Chair legs and kitchen doors hit a serving robot first at its lower front cover. Taking the floor under the robot's middle as origin, with x across and y rearward, the cover fills the band between a grey rim, whose edge falls from 45 mm up at y 0 to 42 mm at the front, and the chin of a sensor slot, whose edge is 142.5 mm up at y −240 and falls to 136 mm at y −262 and about 130 mm at y −284. It is held under a steel plate, whose underside is 70 mm up and has M4 threads at (±45, −238) and (±188, −128). Castors with 50 mm wheels and 18 mm of trail swivel freely about (±128, −200), drive wheels 106 mm across reach out to x ±200 at y −40, and oval side lights, 166 × 152 mm, are centred 165 mm up; 2,000 a year.

The castors set the shape. At the cover's lower edge their wheels sweep 38 mm round the swivel, which is about 275 mm from the robot's middle, while a plain oval that suits the rest of the front reaches only about 260 mm there. So the skirt bulges by 39 mm over each castor at that edge, and the bulge dies out 130 mm up.

It is moulded in white ABS, 3 mm thick, and leaves the mould forward. The outline is held free of hollows beside the bulges, which would lock it in.

Four ledges, 2.5 mm thick at their screws, reach from the wall under the steel plate. Their draft thickens them forward, and ribs leave sink marks from about 60% of the wall, here 1.8 mm. The front pair has 0.6° a side, and is 3 mm thick at its roots. The same draft would bring the side pair to 4.6 mm where it ends in the bulge, half as thick again as the wall, and sink it badly there. So the side pair has 0.25° a side, with the core polished along the draw, and ends 3.4 mm thick. Marks will still show at all four roots, and most at the front ends of the side pair. Screws with washers come from below, so only the grey rim has to come off before the skirt, and none shows from the front. The ledges widen towards the wall, and the roots of all four are rounded to 0.75 mm above and below, since knocks bend them there and a sharp corner would start a crack. The sides are cut out round the lights, and below by an arch centred on y 0, so that the drive wheels show in part and otherwise run behind the wall.

CAD program (FreeCAD, mm):

```python
"""Front skirt."""

import math
import FreeCAD as App
import Part
from FreeCAD import Vector


def both(points):
    """The points and their mirror images across x = 0."""
    return [(side * p[0], *p[1:]) for p in points for side in (1, -1)]


WALL = 3
LEDGE_SEAT = 7
SEAM = 0.4
DRAFT = 1
ROOT_R = WALL / 4
EDGE_SLOPE = 0.01  # of the level seams, for draft
WELL_FLOOR = 2.5
CLEAR = {2.5: 2.9, 3: 3.4, 4: 4.5, 5: 5.5, 6: 6.6, 8: 8.4, 10: 10.5}
FAR = 600
FRONT_SKIRT_ROWS = [(24, 212, 0, -247, 2.6, 37), (45, 219, 0, -256, 2.55, 39), (70, 227, 0, -266, 2.45, 35), (92, 234, 0, -274, 2.35, 26), (112, 239, 0, -280, 2.27, 10), (130, 241, 0, -284, 2.2, 0), (146, 242, 0, -284, 2.2, 0)]
BULGE_AT, BULGE_IN, BULGE_OUT = 57, 17, 24  # degrees round the skirt, over the front castors
RIM_TOP = 45
ARCH_TOP = 63
ARCH_R = 72
WAIST_Z = 165
LIP_R = 24
SLOT_END = 84
CHIN_Y = -240
CHIN_EDGE = [(CHIN_Y, -LIP_R - EDGE_SLOPE * (CHIN_Y + SLOT_END)), (-262, -29), (-290, -37)]  # below the slot's middle
RING_A = 83
RING_B = 76
CHASSIS_Z = 70
FRONT_SKIRT_SCREWS = [(45, -238), (188, -128)]
X, Z = Vector(1, 0, 0), Vector(0, 0, 1)


def blend(rows, at):
    """The row whose first number is at, on curves through the rows that never overshoot them."""
    rates = [[(v - u) / (b[0] - a[0]) for u, v in zip(a, b)] for a, b in zip(rows, rows[1:])]
    slopes = [rates[0], *([2 * p * q / (p + q) if p * q > 0 else 0 for p, q in zip(a, b)] for a, b in zip(rates, rates[1:])), rates[-1]]
    k = max([0] + [i for i in range(len(rates)) if rows[i][0] <= at])
    h = rows[k + 1][0] - rows[k][0]
    t = (at - rows[k][0]) / h
    return [(1 + 2 * t) * (1 - t) ** 2 * a + t * (1 - t) ** 2 * h * p + t * t * (3 - 2 * t) * b + t * t * (t - 1) * h * q
            for a, b, p, q in zip(rows[k], rows[k + 1], slopes[k], slopes[k + 1])]


def even(rows, count):
    """So many rows at even steps along the curve through the given ones."""
    run = [0]
    for a, b in zip(rows, rows[1:]):
        run.append(run[-1] + math.dist(a[:4], b[:4]))
    table = [(s, *row) for s, row in zip(run, rows)]
    return [blend(table, run[-1] * k / (count - 1))[1:] for k in range(count)]


def spline(points, start, end):
    """A cubic spline through the points at parameters 0, 1, 2..., with the given derivatives at its ends."""
    last = len(points) - 1
    ratios, rates = [0], [start]
    for a, b in zip(points, points[2:]):
        ratios.append(1 / (4 - ratios[-1]))
        rates.append(((b - a) * 3 - rates[-1]) * ratios[-1])
    rates.append(end)
    for k in range(last - 1, 0, -1):
        rates[k] = rates[k] - rates[k + 1] * ratios[k]
    poles = [points[0], points[0] + start * (1 / 3)]
    for k in range(1, last):
        poles.append((points[k] + rates[k] * (1 / 3)) * 2 - points[k + 1] + rates[k + 1] * (1 / 3))
    poles += [points[-1] - end * (1 / 3), points[-1]]
    curve = Part.BSplineCurve()
    curve.buildFromPolesMultsKnots(poles, [4] + [1] * (last - 1) + [4], [float(k) for k in range(last + 1)], False, 3)
    return curve.toShape()


def arch(w, h, n, lean, bulge):
    """Half a squarish oval from (w, 0) over (0, h) to (-w, 0); its sides lean in by lean degrees."""
    spans, slope, points = 64, math.tan(math.radians(lean)), []
    for k in range(spans + 1):
        c, s = math.cos(k * math.pi / spans), abs(math.sin(k * math.pi / spans))
        r = (abs(c) ** n + s ** n) ** (-1 / n)
        point = Vector((w - slope * abs(h) * r * s) * r * c, h * r * s, 0)
        if bulge:
            off = math.degrees(math.atan2(abs(point.y), abs(point.x))) - BULGE_AT
            more = bulge * max(0, 1 - abs(off / (BULGE_IN if off > 0 else BULGE_OUT)) ** 2.5) ** 2
            point = point * (1 + more / point.Length)
        points.append(point)
    for k in range(spans // 2, 4, -1) if bulge else ():  # no hollow beside the bulge, which would hold it in the mould
        x = max(points[k - 1].x, points[k].x + 1.6 * slope * abs(points[k].y - points[k - 1].y))
        points[k - 1].x, points[-k].x = x, -x
    start, end = [Vector(-slope * abs(h), way * h, 0) * (math.pi / spans) for way in (1, -1)]
    return spline(points, start, end)


def bow(w, h, n, bulge):
    """An arch with draft, closed by its chord."""
    return Part.Wire([arch(w, h, n, DRAFT, bulge), Part.makeLine(Vector(-w, 0, 0), Vector(w, 0, 0))])


def hull(rows, wall=0, count=14, ends=(-1, 1)):
    """Half a body through level sections; with wall, the room inside it. ends shift the room's bottom and top."""
    rows = even(rows, count)
    sections = []
    for k, (z, w, mid, tip, n, bulge) in enumerate(rows):
        low, high, way = rows[max(k - 1, 0)], rows[min(k + 1, len(rows) - 1)], math.copysign(1, tip - mid)
        if wall:
            w -= wall * math.hypot(1, min(abs(high[1] - low[1]) / (high[0] - low[0]), 4))
            tip -= way * wall * math.hypot(1, min(abs(high[3] - low[3]) / (high[0] - low[0]), 4))
            mid -= way
            z += ends[0] * (k == 0) + ends[1] * (k == len(rows) - 1)
        sections.append(bow(w, tip - mid, n, bulge).translated(Vector(0, mid, z)))
    return Part.makeLoft(sections, True, False, False, 8)


def ring_cut(grow=SEAM):
    """The room that the light rings take in shells and skirts."""
    ellipse = Part.Ellipse(Vector(-FAR, RING_A + grow, WAIST_Z), Vector(-FAR, 0, WAIST_Z + RING_B + grow), Vector(-FAR, 0, WAIST_Z))
    return Part.Face(Part.Wire([ellipse.toShape()])).extrude(X * (2 * FAR))


def lip(y):
    """How far the seams of the lidar slot lie from its middle."""
    return LIP_R - EDGE_SLOPE * (abs(y) - SLOT_END)


def skirt_body(wall=0):
    return hull(FRONT_SKIRT_ROWS, wall, 13)


def wheel_arch():
    return Part.makeCylinder(ARCH_R, 2 * FAR, Vector(-FAR, 0, ARCH_TOP - ARCH_R), X)


def skirt_outline():
    chin = [Vector(-FAR, y, WAIST_Z + z - SEAM) for y, z in CHIN_EDGE]
    curve = Part.BSplineCurve()
    curve.interpolate(chin)
    lines = Part.makePolygon([
        chin[-1],
        Vector(-FAR, -FAR, chin[-1].z),
        Vector(-FAR, -FAR, RIM_TOP - EDGE_SLOPE * FAR),
        Vector(-FAR, -SEAM / 2, RIM_TOP),
        Vector(-FAR, -SEAM / 2, WAIST_Z - lip(0) - SEAM),
        chin[0],
    ])
    outline = Part.Face(Part.Wire([curve.toShape()] + lines.Edges)).extrude(X * (2 * FAR))
    return outline.cut(ring_cut()).cut(wheel_arch())


def ledge(x, y):
    """A rib under the chassis plate, from beside its screw to the skirt's wall."""
    outward, sections = 40 * (abs(x) > 100), []
    draft = (0.25 if outward else 0.6) * DRAFT  # the side ledges are long, and more would sink the wall; their core is polished along the draw
    for along in (-LEDGE_SEAT, 120):
        more = (along - LEDGE_SEAT / 2) * math.tan(math.radians(draft))
        middle = Vector(x + math.copysign(outward / 2, x), y - along, CHASSIS_Z - WELL_FLOOR / 2)
        w, h = (2 * LEDGE_SEAT + outward + along / 25) / 2, WELL_FLOOR / 2 + more
        corners = [middle + Vector(i * w, 0, j * h) for i, j in ((-1, -1), (1, -1), (1, 1), (-1, 1))]
        sections.append(Part.makePolygon(corners + corners[:1]))
    return Part.makeLoft(sections, True, True)


def skirt_seats():
    return [Vector(x, y, CHASSIS_Z - WELL_FLOOR) for x, y in both(FRONT_SKIRT_SCREWS)]


def skirt_room():
    room = skirt_body(WALL)
    for seat in skirt_seats():
        room = room.cut(ledge(seat.x, seat.y))
    upright = [face for face in room.Faces if face.BoundBox.ZLength > CHASSIS_Z]  # the curved wall and the flat back
    wall = max(upright, key=lambda face: face.Area)
    roots = [edge for edge in wall.Edges
             if CHASSIS_Z - 2 * WALL < edge.CenterOfMass.z < CHASSIS_Z + WALL and edge.Length > 2 * LEDGE_SEAT]
    return room.makeFillet(ROOT_R, roots)  # above and below each ledge


def skirt_moulding():
    return skirt_body().cut(skirt_room()).common(skirt_outline())


shell = skirt_moulding()
for seat in skirt_seats():
    shell = shell.cut(Part.makeCylinder(CLEAR[4] / 2, WELL_FLOOR + 2, seat - Z, Z))

result = shell
Part.show(result)
```
